The back of a robot's right hand has an opening over the servo controller and its wiring, and it needs a lid that comes off for repair. Forty a year are wanted.

Measure down from the wrist's last axis, and outward from the hand's middle plane. The opening's flat floor is 17 mm out and runs from 62 to 104 mm down, across the full width of the hand. It has two pilot holes of 2.3 mm, 9 mm deep, both 88 mm down. One is 14 mm to the thumb side of the centre line and the other 20 mm to the far side. The controller, 18 mm high and 30 mm wide, is glued in a pocket from 64 to 84 mm down, and from 14 mm on the thumb side to 20 mm on the far side. Its face is level with the floor. The palm's outer surface, which the lid should continue, stands about 20.5 mm out at the upper edge and 24 mm at the lower. The hand widens there from about 52 to 86 mm. Expect knocks against door frames and tools.

The lid has to carry on a surface that curves both ways, so I sinter it in PA12, which needs no mould at this volume.

The space between the flat seat and the hand's outer surface is only about 3.5 mm at the wrist end and 7 mm at the finger end. Hollowing that out would save a few grams and leave a thin skin where the hand gets knocked, so the lid is solid. Its back is flat but for one shallow recess, and its outside is the palm's own surface.

A back that is flat all over leaves no room over the controller: if scatter or glue lifts that by 0.3 mm, the screws press the lid on it and the lid stands off its seat. So the back has a recess 0.5 mm deep over the whole pocket, from 64 to 84 mm down, and from 14 mm on the thumb side to 20 mm on the far side, since the controller can sit up to 2 mm off the middle. That still leaves about 1.1 mm of lid at the thinnest corner.

It is 41.4 mm long in a 42 mm opening. The 0.3 mm at each end takes up the scatter of sintering.

Two 3.5 mm holes match the pilots. Each is sunk to leave 3 mm under the screw head, so a 9.5 mm tapping screw bites 6.5 mm into the palm. The lid is over 6 mm thick there, and the heads lie below the surface where they can't catch.

The model, in CadQuery:

```python
"""Right hand back."""

import math
import cadquery as cq

CLEAR = {2: 2.4, 2.5: 2.9, 3: 3.4, 4: 4.5, 5: 5.5, 6: 6.6}
SINK = {2: 4.2, 2.5: 5, 3: 6, 4: 7.5, 5: 9.5, 6: 11}
PRINTED_PLAY = 0.3
PALM_SPLIT = 17
PALM_ROWS = [(52, -20, 20, -18, 18, 3, 0), (60, -24, 24, -19, 20, 3, 0), (72, -38, 38, -21, 23, 3.5, 2), (100, -43, 43, -19, 24, 4.5, 4), (131, -42, 42, -2, 22, 6, 10)]
PALM_SCREWS, HAND_BACK_Z = [(-14, -88), (20, -88)], (-104, -62)


def block(x, y, z):
    size = [b - a for a, b in (x, y, z)]
    return cq.Workplane().box(*size, centered=False).translate((x[0], y[0], z[0]))


def wells(x, spots, length, floor=3):
    """Sunk holes for 2.9 mm tapping screws that hold a printed piece on the face at the spots."""
    shanks = cq.Workplane("YZ", origin=(x, 0, 0)).pushPoints(spots).circle((CLEAR[3] + 0.1) / 2).extrude(length)
    heads = cq.Workplane("YZ", origin=(x + floor, 0, 0)).pushPoints(spots).circle((SINK[3] + 0.6) / 2).extrude(length)
    return shanks.union(heads)


def section(down, y0, y1, x0, x1, n, mid):
    """The outline across Z at -down: y0 to y1 wide at x = mid, x0 to x1 high. n: 2 is an ellipse, 6 nearly square."""
    y, half, edges = (y0 + y1) / 2, (y1 - y0) / 2, []
    for high in (x1 - mid, x0 - mid):
        turns = [k * math.pi / 400 for k in range(401)]
        rise = [abs(math.sin(t)) ** (2 / n) if 0 < k < 400 else 0 for k, t in enumerate(turns)]
        fine = [cq.Vector(mid + high * r, y + half * math.copysign(abs(math.cos(t)) ** (2 / n), math.cos(t)), -down) for t, r in zip(turns, rise)]
        run = [0]
        for a, b in zip(fine, fine[1:]):
            run.append(run[-1] + (b - a).Length)
        points = [fine[0]]
        for k in range(1, 14):
            s = run[-1] * k / 14
            i = sum(r <= s for r in run) - 1
            points.append(fine[i] + (fine[i + 1] - fine[i]) * ((s - run[i]) / (run[i + 1] - run[i])))
        points.append(fine[-1])
        ways = [cq.Vector(math.copysign(run[-1] / 14, way * high), 0, 0) for way in (1, -1)]
        edges.append(cq.Edge.makeSpline(points, tangents=ways, parameters=list(range(15)), scale=False))
    return cq.Wire.assembleEdges(edges)


def even(rows, count=20):
    """Rows at even steps, on curves that pass through the given ones and never overshoot them."""
    steps = [math.hypot(b[0] - a[0], max(abs(v - u) for u, v in zip(a[1:5], b[1:5]))) for a, b in zip(rows, rows[1:])]
    rates = [[(v - u) / h for u, v in zip(a, b)] for a, b, h in zip(rows, rows[1:], steps)]
    slopes = [rates[0], *([2 * p * q / (p + q) if p * q > 0 else 0 for p, q in zip(a, b)] for a, b in zip(rates, rates[1:])), rates[-1]]
    out = []
    for i in range(count):
        s, k = i * sum(steps) / (count - 1), 0
        while k < len(steps) - 1 and s > steps[k]:
            s, k = s - steps[k], k + 1
        t, h = s / steps[k], steps[k]
        out.append([(1 + 2 * t) * (1 - t) ** 2 * a + t * (1 - t) ** 2 * h * p + t * t * (3 - 2 * t) * b + t * t * (t - 1) * h * q for a, b, p, q in zip(rows[k], rows[k + 1], slopes[k], slopes[k + 1])])
    return out


def palm_body():
    return cq.Workplane(obj=cq.Solid.makeLoft([section(*row) for row in even(PALM_ROWS)]))


def make_left_hand_back():
    return (
        palm_body()
        .intersect(block((PALM_SPLIT, 50), (-50, 50), (HAND_BACK_Z[0] + PRINTED_PLAY, HAND_BACK_Z[1] - PRINTED_PLAY)))
        .cut(wells(PALM_SPLIT, PALM_SCREWS, 20))
        .cut(block((PALM_SPLIT, PALM_SPLIT + 0.5), (-14, 20), (-84, -64)))  # room over the servo controller, which scatter or glue can lift
    )


def make_right_hand_back():
    return make_left_hand_back().mirror("YZ")


result = make_right_hand_back()
```
